The raised front end of a walking trainer's right-hand rail carries a castor and a bumper. Its datum is the knee, at mid-height on the rail's centreline, where it is welded to a 110 x 25 mm flat tube that climbs to it at 45 degrees. A 90 x 25 mm cross tube is welded to its inner side, centred 58 mm ahead. A 22 mm threaded sleeve for the castor stands upright 83 mm ahead. The bumper carrier, a plug 103 mm wide and 19.8 mm thick, enters the front 30 mm deep, up to 115 mm ahead, and is held from below by two M5 screws 127 mm ahead and 30 mm to either side. Three leads rise through an 18 mm grommet 36 mm ahead and 41.5 mm inward. The castor brings up to 750 N, acting as far as 118 mm ahead. Used indoors; 80 a year.

The ramp and the carrier fix the section between them. A 110 x 25 mm tube with 2.5 mm walls matches the ramp outside and leaves 105 x 20 mm inside for the plug. At the knee, 750 N x 118 mm puts only 15 MPa on it, so plain S235 is enough, and it welds easily.

The tube is sawn at 22.5 degrees at the rear, half of the ramp's angle, so both cut faces match. The front is square, 145 mm from the knee, which gives the carrier its 30 mm.

The castor's hole is 22.2 mm and goes through both walls, so the sleeve can be welded at top and bottom and the two walls share the stem's bending. The two 5.5 mm screw holes are in the lower wall only, and the 18 mm lead hole is in the upper wall only. All are drilled before welding.

CAD program (CadQuery, mm):

```python
"""Right front end."""

import math
import cadquery as cq

SIDES = (1, -1)  # left, right
CLEAR = {2: 2.4, 3: 3.4, 4: 4.5, 5: 5.5, 6: 6.6, 8: 9, 10: 11, 12: 13.5}  # ISO 273 medium
WELD_GAP = 0.2
RAIL_Y = 360
RAIL_W, RAIL_H, RAIL_WALL, RAIL_R = 110, 25, 2.5, 3
RISE = 87
SLOPE = 45
SPAN_FRONT = 347
FRONT_END = 145
RUN = RISE / math.tan(math.radians(SLOPE))
FRONT_KNEE = SPAN_FRONT + RUN
CASTOR_INSERT_D = 22
CASTOR_FRONT = 517
PORT_X = 470
PORT_Y = 318.5
PORT_HOLE = 18
CAP_BACK = 6
CARRIER_SCREW = (-12, 30)

MITRE = SLOPE / 2


def rail_tube(length, start_bevel, width=RAIL_W):
    """A length of the flat tube along X, cut at both ends."""
    blank = cq.Workplane("YZ").workplane(offset=-RAIL_H)
    outer = blank.rect(width, RAIL_H).extrude(length + RAIL_H).edges("|X").fillet(RAIL_R)
    inner = (
        blank.rect(width - 2 * RAIL_WALL, RAIL_H - 2 * RAIL_WALL)
        .extrude(length + RAIL_H)
        .edges("|X")
        .fillet(RAIL_R - RAIL_WALL)
    )
    lean = RAIL_H * math.tan(math.radians(start_bevel))
    waste = (
        cq.Workplane("XZ")
        .polyline([(-2 * RAIL_H, -RAIL_H), (lean, -RAIL_H), (-lean, RAIL_H), (-2 * RAIL_H, RAIL_H)])
        .close()
        .extrude(width, both=True)
    )
    return outer.cut(inner).cut(waste)


bottom = cq.Workplane("XY", origin=(0, 0, -RAIL_H / 2))
top = cq.Workplane("XY", origin=(0, 0, RAIL_H / 2))

result = (
    rail_tube(FRONT_END, MITRE)
    .copyWorkplane(bottom)
    .center(CASTOR_FRONT - FRONT_KNEE, 0)
    .circle((CASTOR_INSERT_D + WELD_GAP) / 2)
    .cutBlind(RAIL_H)
    .copyWorkplane(bottom)
    .pushPoints([(FRONT_END - CAP_BACK + CARRIER_SCREW[0], s * CARRIER_SCREW[1]) for s in SIDES])
    .circle(CLEAR[5] / 2)
    .cutBlind(RAIL_WALL)
    .copyWorkplane(top)
    .center(PORT_X - FRONT_KNEE, RAIL_Y - PORT_Y)
    .circle(PORT_HOLE / 2)
    .cutBlind(-RAIL_WALL)
)
```
